A vehicle's steered wheel hangs in a welded carrier below a slewing bearing, and this part joins the two. All positions count from the steering axis and the bearing's lower face. The outer ring, 120 mm across, stands 2 mm out of a gear housing above, which has six M8 threads on a 145 mm circle, the first 30° from the x axis, and must clamp it. A fixed disc, 92 mm across, hangs 6 mm below the bearing. The carrier's flat top is 160 × 200 mm; four M8 screws come up through it at 96 × 152 mm, and two 8 mm dowels at (-20, -84) and (20, 76). A cable clip needs an M5 thread at (-72, -92). The wheel bears 1,350 N and pulls with 1,000 N at the floor, 298 mm down. Build 80 a year.

The part is a flat plate between two bolt patterns. I cut it by laser from 6061-T6 aluminium, to the carrier's own outline, and mill only the bearing's seat. The two dowel holes are reamed to 7.98 mm, so that the dowels press in; the threads are drilled and tapped, and the ring screws' holes countersunk.

That seat is 120 mm across and 1.8 mm deep. The ring stands out by 2 mm, so 0.2 mm stays open around it and the screws are sure to grip the ring. Inside, a 108 mm hole clears the fixed disc by 8 mm. The plate is 10 mm thick, of which 8.2 mm lie below the bearing, so the disc stays 2.2 mm above the carrier.

The pull tips the plate with 298 Nm, at most 4 × 298 / (6 × 0.145) ≈ 1.4 kN on one ring screw. Those heads are countersunk from below, because the carrier lies flat against them. The carrier's screws get the full 10 mm of thread.

CAD program (build123d, mm):

```python
"""Slew adapter. Centres on the bearing's outer ring and clamps it into the ring gear.

z = 0 is the plate's underside, 8.2 below the bearing's lower face.
"""

import math
from build123d import *

ADAPTER_RECESS = 1.8
SLEW_D = 120
RING_BORE = 108
RING_PCD = 145
HEAD = (160, 200, 10)
HEAD_R = 5
HEAD_SCREWS, HEAD_DOWELS, DOWEL = (96, 152), [(-20, -84), (20, 76)], (8, 18)
HEAD_CLIP = (-72, -92)  # on top of the slew adapter
CLEAR = {3: 3.4, 4: 4.5, 5: 5.5, 6: 6.6, 8: 9, 10: 11}
SINK = 2.24  # ISO 10642 head over thread diameter


def polar(radius, angle):
    return radius * math.cos(math.radians(angle)), radius * math.sin(math.radians(angle))


def bolt_circle(pcd, count, start=0):
    return [polar(pcd / 2, start + k * 360 / count) for k in range(count)]


def corners(size, at=(0, 0)):
    return [(at[0] + i * size[0] / 2, at[1] + j * size[1] / 2) for i in (-1, 1) for j in (-1, 1)]


def on_face(z, points, under=False):
    """Hole places on a level face; under: the face looks down."""
    return Locations(*[Location((x, y, z), (180 * under, 0, 0)) for x, y in points])


def sunk_hole(d):
    CounterSinkHole(CLEAR[d] / 2, SINK * d / 2, counter_sink_angle=90)


RING_SCREWS = bolt_circle(RING_PCD, 6, 30)

with BuildPart() as adapter:
    with BuildSketch():
        RectangleRounded(*HEAD[:2], HEAD_R)
    extrude(amount=HEAD[2])
    with Locations((0, 0, HEAD[2])):
        CounterBoreHole(RING_BORE / 2, SLEW_D / 2, ADAPTER_RECESS)
    with on_face(0, RING_SCREWS, under=True):
        sunk_hole(8)
    for d, points in ((8, corners(HEAD_SCREWS)), (DOWEL[0] - 0.02, HEAD_DOWELS), (5, [HEAD_CLIP])):
        with on_face(0, points):
            Hole(d / 2)

result = adapter.part
```
